We need a small piece that ties a robot's front deck down to the hull wall beside the arm's turntable. There is one on each side, so four a year.

Measure from the inner corner where the wall meets the deck's underside, and along the wall from the piece's middle. The wall is 3 mm thick, with two 4.5 mm holes 6 mm below the deck, at ±7 along. The deck is 5 mm thick, with two 4.5 mm holes 6 mm in from the wall, at ±16 along. The turntable bearing hangs 12 mm below the deck: 70 mm across, its centre 52 mm ahead and 37 mm in from the wall. Keep clear of it.

With the arm out sideways at peak torque, 63 N m acts across the 62 mm between the two sides. One piece may see 1.0 kN of lift. Dry indoor use.

The holes lie 6 mm from both faces, so a 12 mm square bar puts every screw on its centre line. I saw it from 6061-T6, then drill and tap it M4 right through in both directions. Through holes are easy to tap, and the block has no top or bottom to mix up.

Neighbouring screws that cross are 9 mm apart along the bar, which leaves 5 mm of metal between them. At 1.0 kN each of the two wall screws carries 500 N in shear, 57 MPa on an M4 thread's section.

The length is 44 mm: 6 mm beyond the outer holes. The corner nearest the turntable then lies 39 mm from its centre, 4 mm clear of the bearing.

The model, in CadQuery:

```python
"""Deck block. The origin is its middle, 6 mm in from the wall and 6 mm below the deck.

x runs along the wall. The wall's screws run along z, the deck's along y.
"""

import cadquery as cq

BAR = 12
DECK_BLOCK_L = 44
DECK_BLOCK_TOP = (-16, 16)
DECK_BLOCK_SIDE = (-7, 7)

result = (
    cq.Workplane("XY")
    .box(DECK_BLOCK_L, BAR, BAR)
    .faces(">Z")
    .workplane(origin=(0, 0, 0))
    .pushPoints([(x, 0) for x in DECK_BLOCK_SIDE])
    .hole(4)
    .faces(">Y")
    .workplane(origin=(0, 0, 0))
    .pushPoints([(x, 0) for x in DECK_BLOCK_TOP])
    .hole(4)
)
```
